A tap-off unit hangs on the side rail of an overhead busway. While it is switched on, it must be impossible to plug in or pull off. This part, on the rear end of the handle's shaft, blocks it.

- Shaft end: 20 mm, with flats 13 mm apart for 9.2 mm behind a shoulder, and an M8 thread in its end. The flats are level at off.
- Switching on turns the shaft 90 degrees, anticlockwise seen from the front. Going on, the contacts close at 79 degrees. Going off, they open only at 26; if they have welded, the handle stops at 11.
- Rail: its top is 190 mm below the shaft's axis. The rear edge of its top flange lies 2 mm in front of the shaft's shoulder.
- Behind the flange, the busway's cover is 203 mm below the axis and must not be touched.
- At off, everything must be clear above the rail.
- Load: a fitter's pull of 220 N, the force that unplugs the contacts.
- Indoors. 1,500 a year.

The space behind the rail's flange is only 13 mm deep, between the rail's top at 190 mm and the cover at 203 mm. The leg therefore reaches 201 mm from the axis: 11 mm behind the flange, and 2 mm clear of the cover.

Its round tip drops below the rail's top when the leg hangs 70 degrees below level (191 × sin 70° + 10 = 190 mm). Going on, a leg fixed on the flats would block the unit in time, before the contacts close at 79. Going off, it would let go too soon: it would be clear of the rail from 70 degrees down, but the contacts stay closed until 26, and welded ones stay closed with the handle stopped at 11. The unit could then be pulled off under load.

The leg therefore has 65 degrees of free swing on the shaft, and its weight keeps it behind the flange until the handle is within 6 degrees of off. With the handle stopped at 11, its tip still reaches 5 mm behind the flange (191 × sin 76° + 10 = 195 mm). From 70 degrees down only its weight holds it there, though: a hand behind the rail could still lift it clear while the contacts are closed or welded. At off it hangs 65 degrees below level, its tip 7 mm above the rail (191 × sin 65° + 10 = 183 mm). Going on, it drops behind the flange within the first 6 degrees.

For this the bore is widened, so that the shaft's flats can turn 65 degrees in it. Only two teeth, 2 mm high, are left to meet the shoulder, too little to hold the leg upright against a pull. So it runs between two washers 30 mm wide and 5 mm thick: one in front, against the shoulder, with a bore that fits the flats, and one behind, under the bolt. The shaft's designer is asked for these washers, and for flats that begin 5 mm further forward and are 15.5 mm long instead of 9.2 (5 + 10 + 0.5 mm of play), so that the leg stays in its place and the bolt doesn't clamp it. Until the shaft has them, the leg mustn't be fitted: the bolt would clamp it, and it wouldn't stay down as the handle goes off. The play lets the tip lean up to 4 mm forward. Should it land on the flange instead of behind it, the flats stop the handle at about 70 degrees, before the contacts close.

The bore is handed. Fitted back to front, the leg would lie level at off and let go too soon. Back to front and pointing right, it would hang down at off, but rise as the handle goes on and never block the unit. So the fitter checks that at off it hangs down to the left, seen from the front.

A pull bends it backwards. Beside the bore, where 18 × 10 mm of steel is left, 220 N × 0.19 m gives about 140 MPa, which S235 still bears. The leg tapers from 38 mm wide at the shaft to 20 mm at the tip, as the bending falls off.

The shaft's flats turn it by the two teeth in its bore. It is laser-cut, tumbled, since it lies outside the box, and zinc plated.

CAD program (OpenSCAD, mm):

```openscad
// Interlock leg. Switched on, its tip lies behind the side rail's top flange, so the unit goes neither off nor on.
// It swings free on the shaft, so that it hangs there until the handle is nearly off. Drawn level, its front face up

$fn = 96;

SHAFT_Z = 503;
SHAFT_D = 20;
FLATS = 13;
BUSWAY_TOP = 313;
BUSWAY_COVER = 13;
LEG_T = 10;
FREE_SWING = 65;
LEG_LONG = SHAFT_Z - BUSWAY_TOP + BUSWAY_COVER - 2;

tip = 10;
boss = 19;
eps = 0.01;

function arc(centre, r, start, size) =
    let (n = ceil($fn * size / 360))
    [for (i = [0 : n]) centre + r * [cos(start + size * i / n), sin(start + size * i / n)]];

// Room for a shaft with two flats to turn clockwise by the swing; two teeth are left to stop it
module swing_bore(d, flats, swing) {
    intersection() {
        circle(d = d);
        for (turn = [0, -swing])
            rotate(turn)
                square([d + 1, flats], center = true);
    }
}

module leg() {
    difference() {
        linear_extrude(LEG_T)
            polygon(concat(
                arc([0, 0], boss, -90, 180),
                arc([tip - LEG_LONG, 0], tip, 90, 180)
            ));
        translate([0, 0, -eps])
            linear_extrude(LEG_T + 2 * eps)
                swing_bore(SHAFT_D + 0.2, FLATS + 0.2, FREE_SWING);
    }
}

leg();
```
